We need the upright wall of a robot's front hood. A sunken control console and a top plate will be welded into it. One per robot, 200 a year.

Origin: robot centre on the floor, x right, y rearward, z up. In plan the outside has a 309 mm flat at y −630, then on each side arcs of R135/16°, R490/28° and R75/46° with 3 mm straights between, ending in sides at x ±425. The sides run back to y −370, where a load guide closes the hood.

The hood starts at z 553 and ends at z 775. Frame posts have their faces at x ±423.5, with M5 threads at y −430, z 572 and 607.

The console's middle panel starts at the wall's inner face at z 598, x −152 to 152, and leans back at 45°. From its side edges, cheeks rise outward at 31° to the panel. Nothing may stand above the console.

The wall has to follow the plan below it and, along its top, meet a console that slopes in two directions. I cut that meeting line while the sheet is flat, then roll the strip. Rolled first, it would need trimming in three dimensions.

The posts leave 1.5 mm to the outer face, so the wall is 1.5 mm DC01, painted white with the finished hood.

At the sides it is 222 mm high. In front it is notched for the console. The notch floor lies at z 598 over the middle 304 mm and leaves a 45 mm strip. From there the edge climbs along the cheeks and reaches the top at about x ±300. That strip is limp until the console is welded along it.

Two 6.5 mm holes on each side take the M5 screws, with room to line the hood up.

The model, in CadQuery:

```python
"""Front hood wall."""

import math
import cadquery as cq

COVER_HOLE = 6.5  # for M5, with room to line the skin up on the welded frames
HALF_W = 425
HALF_L = 630  # the rear end is like the front
PLAN_ARCS = [(135, 16), (490, 28), (75, 46)]  # radius and angle of blend, facet and corner
PLAN_LAND = 3  # flat between two rolled arcs
SEAM_Z, SEAM_GAP = 550, 3
HOOD_Z = SEAM_Z + SEAM_GAP
TOP_Z = 775
COVER_T = 1.5
JOINT_Y = 430
FLARE_Y = 370
CONSOLE_Z, CONSOLE_HALF, CONSOLE_SLOPE, CHEEK_ANGLE = 598, 152, 45, 31
HOOD_SCREW_ZS = (572, 607)


def sin(degrees):
    return math.sin(math.radians(degrees))


def cos(degrees):
    return math.cos(math.radians(degrees))


def tan(degrees):
    return math.tan(math.radians(degrees))


def mirrored(points):
    """The right half of an outline, completed by its left half."""
    return [*points, *[(-x, y) for x, y in reversed(points)]]


def plan_outline(inset, end_y):
    """The front of the body in plan, closed straight across at end_y: a flat, then blend, facet and corner each way."""
    heading, point, steps = 0, cq.Vector(0, 0), []
    for k, (radius, angle) in enumerate(PLAN_ARCS):
        land = point + cq.Vector(cos(heading), sin(heading)) * (PLAN_LAND if k else 0)
        centre = land + cq.Vector(-sin(heading), cos(heading)) * (radius - inset)
        steps.append([centre + cq.Vector(sin(a), -cos(a)) * (radius - inset) for a in (heading, heading + angle / 2, heading + angle)])
        heading, point = heading + angle, steps[-1][-1]
    shift = cq.Vector(HALF_W - inset - point.x, inset - HALF_L)
    right = [[p + shift for p in arc] for arc in steps]
    arcs = [[cq.Vector(-p.x, p.y) for p in arc[::-1]] for arc in right[::-1]] + right
    line = cq.Workplane("XY", origin=(0, 0, HOOD_Z)).moveTo(inset - HALF_W, -end_y)
    for start, middle, end in arcs:
        line = line.lineTo(start.x, start.y).threePointArc((middle.x, middle.y), (end.x, end.y))
    return line.lineTo(HALF_W - inset, -end_y).close()


def sheet_on(faces, t):
    """Sheet of thickness t with square edges, on the outer side of the faces."""
    panels = [cq.Solid.makeSolid(face.thicken(t).Shells()[0]) for face in faces]
    return cq.Workplane(obj=panels[0].fuse(*panels[1:]).clean())


def console_hollow():
    """The air above the sunken console: a sloping middle panel between two cheeks."""
    rise = (HALF_W - CONSOLE_HALF) * tan(CHEEK_ANGLE)
    points = mirrored([(CONSOLE_HALF, 0), (HALF_W, rise), (HALF_W, 2 * rise)])
    section = cq.Sketch().polygon([*points, points[0]]).vertices("<Y").fillet(COVER_T)
    # x across, z down the slope
    console = cq.Plane((0, COVER_T - HALF_L, CONSOLE_Z), (1, 0, 0), (0, -cos(CONSOLE_SLOPE), -sin(CONSOLE_SLOPE)))
    return cq.Workplane(console).workplane(offset=-HALF_W).placeSketch(section).extrude(HALF_W + 50)


def hood_wall(hollow, height):
    inside = plan_outline(COVER_T, FLARE_Y).extrude(height - HOOD_Z).cut(hollow)
    # the upright faces, without the open rear
    walls = inside.faces().filter(lambda f: abs(f.normalAt().z) < 1e-4 and f.Center().y < -FLARE_Y - 0.01)
    return sheet_on(walls.vals(), COVER_T)


side_holes = (
    cq.Workplane("YZ")
    .pushPoints([(-JOINT_Y, z) for z in HOOD_SCREW_ZS])
    .circle(COVER_HOLE / 2)
    .extrude(HALF_W, both=True)
)

result = hood_wall(console_hollow(), TOP_Z).cut(side_holes)
```
